Where a drone's leg meets its skid, this part joins two carbon tubes with 1 mm walls for good. The skid tube, 20 mm outside, runs straight through; the leg tube, 22 mm outside, stands at right angles to it on the same centre plane and ends 13 mm from the skid's axis. In a hard landing 270 N comes up from the skid while the leg leans 28 degrees sideways, which gives about 240 N along the leg and 125 N across it, on wet and gritty ground. Production takes 240 a year.

Screw holes would weaken tubes with walls this thin, so I glue both into one sintered PA12 tee. The bores are 20.3 and 22.3 mm, because sintered sockets need that play for the glue. The leg's socket is 30 mm deep, which gives π × 22 × 30, about 2,070 mm² of glue. The landing push does not rely on it: the leg's end bears on a floor that is 2.9 mm thick above the skid tube. The skid's sleeve is 39 mm long with a wall of about 2.4 mm. Round the leg the wall thins from almost 3 mm at the foot to about 1 mm at the mouth, so the stiffness falls off gradually where the tube leaves the nylon.

The model, in OpenSCAD:

```openscad
// Skid tee.

$fn = 96;

PRINT_FIT = 0.3;
TUBE_D = 22;
SKID_D = 20;
STRUT_FROM = 13;
eps = 0.01;

// Revolves corners (radius, height) about the z axis.
module turned(profile) {
    rotate_extrude() polygon(profile);
}

// Turns the z axis along y.
module along() {
    rotate([-90, 0, 0]) children();
}

module tee() {
    difference() {
        union() {
            along() turned([[0, -19.5], [11.5, -19.5], [12.5, -18], [12.5, 18], [11.5, 19.5], [0, 19.5]]);
            turned([[0, 0], [11, 0], [14, 12], [13.2, 40], [12.2, 43], [0, 43]]);
        }
        along() cylinder(d = SKID_D + PRINT_FIT, h = 40, center = true);
        translate([0, 0, STRUT_FROM])
            cylinder(d = TUBE_D + PRINT_FIT, h = 43 - STRUT_FROM + eps);
    }
}

tee();
```
